- Houses the controls of a machine, on top of a post, facing the operator.
- Datum: middle of the front face; x right, y up.
- Touch panel: centred at y = 26; cut-out 192 x 138, frame 200 x 146, 32 mm deep.
- Under it a 220 x 56 mm plate with start and stop buttons at x = −66 and 60, y = −83. They need standard 22 mm holes and 43 mm behind the face.
- Post: ends under the box in a 72 x 48 mm flange, its middle at x = 0 and 40 mm behind the face, with four M5 holes, 58 x 26 mm apart; its cables come up through a 26 mm way. A 3 mm floor plate is welded in above it.
- A lid with two M4 threads in each side rim, at y = ±60 and 14 mm from the back edge, closes the back and comes off for service.
- Load: a 100 N push anywhere on the face.
- 40 a year.

The panel and the buttons set the face: 224 x 224 mm leaves 12 mm beside the panel's frame, and the button plate fits below it. The depth of 80 mm takes the 43 mm of button with its leads, and the 48 mm post flange.

It is one blank of 2 mm DC01. The laser cuts all openings, and the four sides are folded back from the face, so the front has no seam. The side legs reach to within 0.42 mm of each other at the corners, where they are welded. That makes a stiff shell, which is then painted.

A 100 N push at the top edge, 224 mm above the bottom, makes 22.4 N m there. Over two pairs of screws 26 mm apart this is about 430 N each, spread by the 3 mm floor on top of the 2 mm sheet.

The left and right sides have two 5.5 mm holes each, 14 mm from the back edge, for the lid's M4 screws.

The part in CadQuery (millimetres):

```python
"""Operator box. Its face is z = 0; the sides are folded back from it, and welded to each other at the corners."""

import math
import cadquery as cq

CLEARANCE = {3: 3.4, 4: 4.5, 5: 5.5, 6: 6.6, 8: 9}
POST_WAY = 26
POST_FLANGE_SCREWS = [(x, y) for x in (-29, 29) for y in (-13, 13)]
BOX = 224
BOX_D = 80
BOX_T = 2
LID_SCREWS_Y = (-60, 60)
LID_SCREW_DEPTH = 14
SCREEN_Y = 26
SCREEN_CUT_OUT = (192, 138)
START_X = -66
STOP_X = 60
BUTTON_Y = -83
BUTTON_HOLE = 22.3


def flange(root, width, height, t, ears=0):
    """A square bend of inside radius t and its leg, folded down from the sheet edge at x = root."""
    s = math.sqrt(0.5)
    bend = (
        cq.Workplane("XZ", origin=(root, 0, -2 * t))
        .moveTo(0, 2 * t)
        .threePointArc((2 * t * s, 2 * t * s), (2 * t, 0))
        .lineTo(t, 0)
        .threePointArc((t * s, t * s), (0, t))
        .close()
        .extrude(width / 2, both=True)
    )
    leg = (
        cq.Workplane("XY", origin=(root + t, 0, -height))
        .box(t, width + 2 * ears, height - 2 * t, centered=(False, True, False))
    )
    return bend.union(leg)


flat = BOX - 4 * BOX_T
part = cq.Workplane("XY", origin=(0, 0, -BOX_T)).box(flat, flat, BOX_T, centered=(True, True, False))
side = flange(flat / 2, flat - 2, BOX_D, BOX_T, ears=2.7)
for angle in (0, 180, 90, 270):
    part = part.union(side.rotate((0, 0, 0), (0, 0, 1), angle))

screen = (
    cq.Workplane("XY", origin=(0, SCREEN_Y, -BOX_T))
    .box(*SCREEN_CUT_OUT, BOX_T, centered=(True, True, False))
    .edges("|Z")
    .fillet(1)
)
buttons = (  # IEC 60947-5-1, 22 mm
    cq.Workplane("XY")
    .pushPoints([(START_X, BUTTON_Y), (STOP_X, BUTTON_Y)])
    .circle(BUTTON_HOLE / 2)
    .extrude(-BOX_T)
)
front = cq.Workplane("XZ", origin=(0, -BOX / 2, -BOX_D / 2))
post_way = front.circle(POST_WAY / 2).extrude(-BOX_T)
post_screws = (
    cq.Workplane("XZ", origin=(0, -BOX / 2, -BOX_D / 2))
    .pushPoints(POST_FLANGE_SCREWS)
    .circle(CLEARANCE[5] / 2)
    .extrude(-BOX_T)
)
lid_screws = (
    cq.Workplane("YZ", origin=(BOX / 2, 0, 0))
    .pushPoints([(y, LID_SCREW_DEPTH - BOX_D) for y in LID_SCREWS_Y])
    .circle(5.5 / 2)
    .extrude(-BOX)
)

result = part.cut(screen).cut(buttons).cut(post_way).cut(post_screws).cut(lid_screws)
```
